Dark ribbed pad for one flank of a toy's hand-held remote, on the key side of the seam, where a child's fingers hold it.

Datum: x from the handle's middle, z up from its foot, depth forward from the seam.
- Handle: white ABS, supplied as a surface, 44 mm wide and about 14 mm deep at z = 20.
- Two 2.4 mm holes through its 1.6 mm wall, along the depth, at x = 13, z = 19.6 and 36.4.
- The rear shell's own pad meets this one at the seam, from z = 6.6 to 49.4. It stands 1.5 mm proud, with grooves 3.2 mm wide and 0.5 mm deep at z = 15.4, 23.8, 32.2 and 40.6.
- Keys leave the flank free beyond x = 8.
- It must not come off in a child's hand.
- 200,000 a year.

Two colours on one shell could be had by painting, but a painted grip wears through where fingers rub. A separate black moulding keeps its colour. I choose ABS because the handle is ABS, and solvent cement then welds the two together.

The outside follows the handle 1.5 mm proud and ends flat on the seam, so it runs on into the rear pad. The four grooves line up with the rear ones. Toward the front the outline narrows to a rounded edge at x = 9, short of the keys.

The underside is the handle's own surface with 0.06 mm left for cement. That makes the pad about 1.4 mm thick, and 0.9 under the grooves, thin enough to mould without sinks except over the pegs. Those are solid and 1.6 times as thick as the pad, so each can draw a shallow sink in the outside. Before the mould is made, each peg needs a 1.1 mm hole, 3 mm deep from its end, which leaves a wall of 0.6 mm.

Two 2.3 mm pegs place it. They go right through the handle's wall, which gives the cement more to hold, and end about 1.2 mm past its inner face, where the handle is empty. They point along the mould's pull, so no slides are needed.

The model, in CadQuery:

```python
"""Right grip."""

import math
import cadquery as cq

DRAFT = 1.0
HANDLE = [(-1, 11, 7.4, 0.7), (3, 16.8, 11, 0.7), (7, 19.4, 12.6, 0.7), (12, 20.9, 13.5, 0.7), (20, 22, 14.2, 0.7), (30, 21.8, 14.5, 0.7), (40, 20, 14.5, 0.7), (47, 18.6, 14.4, 0.7), (55, 18.4, 14, 0.7), (66, 17, 12, 0.7)]
GRIP_RISE = 1.5
GRIP_GROOVES = [(15.4, 15), (23.8, 11.6), (32.2, 11.6), (40.6, 14.6)]  # height, inner end
GRIP_PEG = (13, 19.6, 36.4)  # x, two heights


def between(rows, s):
    """The row at s, on curves through the given rows that never overshoot them."""
    k = max(0, min(len(rows) - 2, sum(r[0] <= s for r in rows) - 1))
    rate = lambda i, c: (rows[i + 1][c] - rows[i][c]) / (rows[i + 1][0] - rows[i][0])
    h = rows[k + 1][0] - rows[k][0]
    t, row = (s - rows[k][0]) / h, [s]
    for c in range(1, len(rows[0])):
        pairs = [(rate(max(i - 1, 0), c), rate(min(i, len(rows) - 2), c)) for i in (k, k + 1)]
        p, q = (2 * a * b / (a + b) if a * b > 0 else 0 for a, b in pairs)
        row.append((1 + 2 * t) * (1 - t) ** 2 * rows[k][c] + t * (1 - t) ** 2 * h * p + t * t * (3 - 2 * t) * rows[k + 1][c] + t * t * (t - 1) * h * q)
    return row


def stations(rows, inset):
    """Evenly spaced rows of the surface that lies inset inside the given one."""
    first, last = rows[0][0], rows[-1][0]
    fine = [between(rows, first + (last - first) * k / 200) for k in range(201)]
    slope = lambda k, c: (fine[min(k + 1, 200)][c] - fine[max(k - 1, 0)][c]) / (fine[min(k + 1, 200)][0] - fine[max(k - 1, 0)][0])
    curves = []
    for c in (1, 2):
        curve = []
        for k, row in enumerate(fine):
            step = -inset / math.hypot(1, slope(k, c))
            if not curve or row[0] - step * slope(k, c) > curve[-1][0] + 0.05:
                curve.append((row[0] - step * slope(k, c), row[c] + step))
        curves.append(curve)
    first, last = max(first + inset / 2, *(c[0][0] for c in curves)), min(last - inset / 2, *(c[-1][0] for c in curves))
    fine = [[s := first + (last - first) * k / 100, *(between(c, s)[1] for c in curves), between(rows, s)[-1]] for k in range(101)]
    run = [0]
    for a, b in zip(fine, fine[1:]):
        run.append(run[-1] + math.hypot(b[0] - a[0], max(abs(q - p) for p, q in zip(a[1:-1], b[1:-1]))))
    return [between([(r, *row) for r, row in zip(run, fine)], run[-1] * k / 12)[1:] for k in range(13)]


def handle(inset):
    """Half a sculpted body, lofted through rows (height, half width, depth, fullness). It leans in by the draft, and runs on a little past its seam."""
    sections = []
    for z, half, depth, full in stations(HANDLE, inset):
        rise = full * depth
        flank = [
            cq.Vector(half, 0, z),
            cq.Vector(half - rise * math.tan(math.radians(DRAFT)), -rise, z),
            cq.Vector(full * half, -depth, z),
            cq.Vector(0, -depth, z),
        ]
        # lengthen the curve by a tenth, past the seam at y = 0
        poles = []
        while flank:
            poles.append(flank[-1])
            flank = [a + (b - a) * -0.1 for a, b in zip(flank, flank[1:])]
        right = poles[::-1]
        left = [cq.Vector(-p.x, p.y, p.z) for p in poles]
        sections.append(cq.Wire.assembleEdges([
            cq.Edge.makeBezier(right),
            cq.Edge.makeBezier(left),
            cq.Edge.makeLine(left[-1], right[0]),
        ]))
    return cq.Workplane(obj=cq.Solid.makeLoft(sections))


def groove(z, x):
    """A round-cornered cutter that widens outward."""
    length, width, height = 32 - x, 3.2, 21
    spread = height * math.tan(math.radians(0.6))
    inner = cq.Sketch().rect(length, width).vertices().fillet(1.5)
    outer = cq.Sketch().rect(length + 2 * spread, width + 2 * spread).vertices().fillet(1.5 + spread)
    return (
        cq.Workplane("XZ", origin=(x + length / 2, 1, z))
        .placeSketch(inner, outer.moved(cq.Location(cq.Vector(0, 0, height))))
        .loft(ruled=True)
    )


def grip_pad():
    """A ribbed pad on the handle's flank, not yet hollow."""
    low, high = 0.48 * math.hypot(9, 8.4), 0.48 * math.hypot(9, 11.4)  # reach of the two bends
    block = (
        cq.Workplane("XZ", origin=(0, 0.5, 0))
        .moveTo(18, 6.6)
        .lineTo(30, 6.6)
        .lineTo(30, 49.4)
        .lineTo(18, 49.4)
        .lineTo(9 + 0.48 * 9, 38 + 0.48 * 11.4)
        .tangentArcPoint((9, 38 - high), relative=False)
        .lineTo(9, 15 + low)
        .tangentArcPoint((9 + 0.48 * 9, 15 - 0.48 * 8.4), relative=False)
        .close()
        .extrude(20.5, taper=0.6)
    )
    pad = handle(-GRIP_RISE).intersect(block)
    floor = handle(0.5 - GRIP_RISE)
    for z, x in GRIP_GROOVES:
        pad = pad.cut(groove(z, x).cut(floor))
    return pad


def make_right_grip():
    front = cq.Workplane("XZ").rect(200, 200).extrude(30)
    pegs = (
        cq.Workplane("XZ", origin=(0, -9.5, 0))
        .pushPoints([(GRIP_PEG[0], z) for z in GRIP_PEG[1:]])
        .circle(2.3 / 2)
        .extrude(10.5)
    )
    return grip_pad().intersect(front).cut(handle(-0.06).cut(pegs))


result = make_right_grip()
```
